- Closes the rear of a robot's base and carries all of its connections and the encoders' backup battery.
- Datum: middle plane and floor (y, z).
- The base's rear face is 146 mm wide and reaches z = 179, with an opening of 112 x 134 mm centred at z = 95. M4 tapped holes: (±65.5, 19 / 95 / 171), (0, 18.5), (0, 171.5).
- A foam gasket lies between the opening and the screws.
- Outside: a size 16B connector housing that needs a 35 x 86 mm window and M4 screws 32 x 103 mm apart, and two M5 air fittings at 6 bar.
- Inside: a 52 x 56 mm board on four press-in standoffs 44 x 48 mm apart, a battery pack of 51 x 44 mm under a strap with two M4 screws 62 mm apart, and a press-in M5 earth stud.
- Cables are plugged in by hand. IP54.
- 1,000 a year.

Everything here fastens to one flat wall, so the part is a laser-cut plate of S235, painted except for a spot under the earth stud's lug, which stays bare for contact. Steel holds threads and press-in studs.

Thickness follows from the threads: 4 mm gives 5.7 turns of M4 and 5 turns of M5, so only the earth stud needs a nut inside the base.

The plate is 142 x 164 mm with R6 corners, just inside the rear face, and has eight 4.5 mm holes for its screws.

The tall connector takes the half with positive y, with its window centred at (26, 104). Board and battery share the other half, the board above at (-26, 132) and the pack below at (-27, 67). The air fittings, at (10, 37) and (28, 37), and the earth stud, at (48, 38), lie under the connector.

The window and clearance holes are cut by laser. Holes for threads, standoffs and stud are drilled in a jig, since they need truer sizes.

The model, in CadQuery:

```python
"""Connector plate, lying on its outer face (z = 0): x and y here are the base's y and z."""

import cadquery as cq

CLEAR = {3: 3.4, 4: 4.5, 5: 5.5, 6: 6.6, 10: 11}


def shifted(points, by):
    return [(p[0] + by[0], p[1] + by[1]) for p in points]


def both(points):
    """The points, then their mirror images across the first axis in reverse order."""
    return points + [(p[0], -p[1]) for p in reversed(points) if p[1]]


PANEL, PANEL_AT = (142, 164), (0, 95)
PANEL_T = 4
PANEL_SCREWS = [(y, z) for y in (-65.5, 65.5) for z in (19, 95, 171)] + [(0, 18.5), (0, 171.5)]
PLUG_AT, PLUG_HOLES, PLUG_WINDOW = (26, 104), both([(16, 51.5), (-16, 51.5)]), (35, 86)  # size 16B housing
AIR_INLETS, EARTH_AT = [(10, 37), (28, 37)], (48, 38)
BOARD_AT = (-26, 132)
BOARD_HOLES = both([(22, 24), (-22, 24)])
PACK_AT, PACK = (-27, 67), (51, 44, 14.5)  # three AA cells

STRAP_FOOT = PACK[1] / 2 + 9
STRAP_SCREWS = shifted(both([(0, STRAP_FOOT)]), PACK_AT)

window = (
    cq.Workplane("XY", origin=(*PLUG_AT, 0))
    .rect(*PLUG_WINDOW)
    .extrude(PANEL_T)
    .edges("|Z")
    .fillet(2)
)

result = (
    cq.Workplane("XY", origin=(*PANEL_AT, 0))
    .rect(*PANEL)
    .extrude(PANEL_T)
    .edges("|Z")
    .fillet(6)
    .cut(window)
    .faces(">Z")
    .workplane(origin=(0, 0, PANEL_T))
    .pushPoints(PANEL_SCREWS)
    .hole(CLEAR[4])
    # standoffs
    .pushPoints(shifted(BOARD_HOLES, BOARD_AT))
    .hole(4.2)
    # earth stud
    .pushPoints([EARTH_AT])
    .hole(5)
    # connector and strap, tapped
    .pushPoints(shifted(PLUG_HOLES, PLUG_AT) + STRAP_SCREWS)
    .hole(4)
    # air inlets, tapped
    .pushPoints(AIR_INLETS)
    .hole(5)
)
```
